Behind the front panel of an RF matching box, an adjusting spindle turns a potentiometer through a pair of gears. One part must carry the spindle's front bearing and the potentiometer together.

Positions are from the spindle axis, seen from the panel.
- Bearing: a bush of 12 mm outside diameter, pressed in from behind. Its 16 mm flange is pushed forwards by a spring with 19 to 41 N.
- Support: two pillars behind, 21 mm above and below. Each has a 10 mm shoulder, a spigot 5.9 mm in diameter and 1.5 mm long, and an M4 thread.
- Potentiometer: 28 mm to the right, with its 22 mm body in front. Its M9 bush is 8 mm long and takes a 2.5 mm nut behind.
- The potentiometer's 3 mm bundle of wires leaves downwards. A pull on it must not reach the solder lugs.
- Room air, 10 to 40 °C.
- 400 a year.

All the interfaces lie in one plane, so a flat plate does the job: 2 mm 5052 aluminium, laser cut, with no bends and no tooling. The bush and pillar holes are then reamed to 12 and 6 mm, because they set the spindle's alignment. The potentiometer's hole is 9.1 mm, close enough on its M9 bush to keep the gear centres at 28 mm.

The 2 mm thickness exceeds the 1.5 mm spigots, so the screws clamp the plate and not the pillars. The spring bends it between the pillars with 41 N × 42 mm / 4 = 0.43 N m. Counting only the 28 mm strip centred on the pillars, less the 12 mm hole, that gives 6 × 430 / (16 × 2²) = 40 MPa.

The outline is 56 × 58 mm. It reaches 3 mm past the potentiometer's body and past the pillars' shoulders, so both seat fully.

A 5 × 2.5 mm slot near the lower edge leaves a 5 mm bar. A cable tie round this bar takes any pull on the wires before it reaches the lugs.

The part in OpenSCAD (millimetres):

```openscad
// Drive plate.

$fn = 96;

T = 2;  // sheet
BUSH_D = 12;
MODULE = 1;
SPINDLE_TEETH = 25;
SENSOR_TEETH = 31;
SENSOR_X = MODULE * (SPINDLE_TEETH + SENSOR_TEETH) / 2;
SENSOR_BUSH = 9;
PILLAR_Y = 21;
SPIGOT_D = 6;
PLATE_END = 14;
PLATE_H = 58;
TIE_X = 10;
TIE_SLOT = [5, 2.5];
TIE_BAR = 5;  // bar for a cable tie, at the lower edge

PLATE_TIE = [TIE_X, (TIE_BAR - PLATE_H) / 2];


module rounded_rectangle(size, r) {
    offset(r) square([size[0] - 2 * r, size[1] - 2 * r], center = true);
}


module slot(size) {
    hull()
        for (s = [-1, 1])
            translate([s * (size[0] - size[1]) / 2, 0]) circle(d = size[1]);
}


module tie_slots(bar, sides) {
    for (s = sides)
        translate(bar + [0, s * (TIE_BAR + TIE_SLOT[1]) / 2]) slot(TIE_SLOT);
}


module plate() {
    linear_extrude(T)
        difference() {
            translate([SENSOR_X / 2, 0])
                rounded_rectangle([SENSOR_X + 2 * PLATE_END, PLATE_H], 4);
            circle(d = BUSH_D);
            for (y = [-PILLAR_Y, PILLAR_Y])
                translate([0, y]) circle(d = SPIGOT_D);
            translate([SENSOR_X, 0]) circle(d = SENSOR_BUSH + 0.1);
            tie_slots(PLATE_TIE, [1]);
        }
}


plate();
```
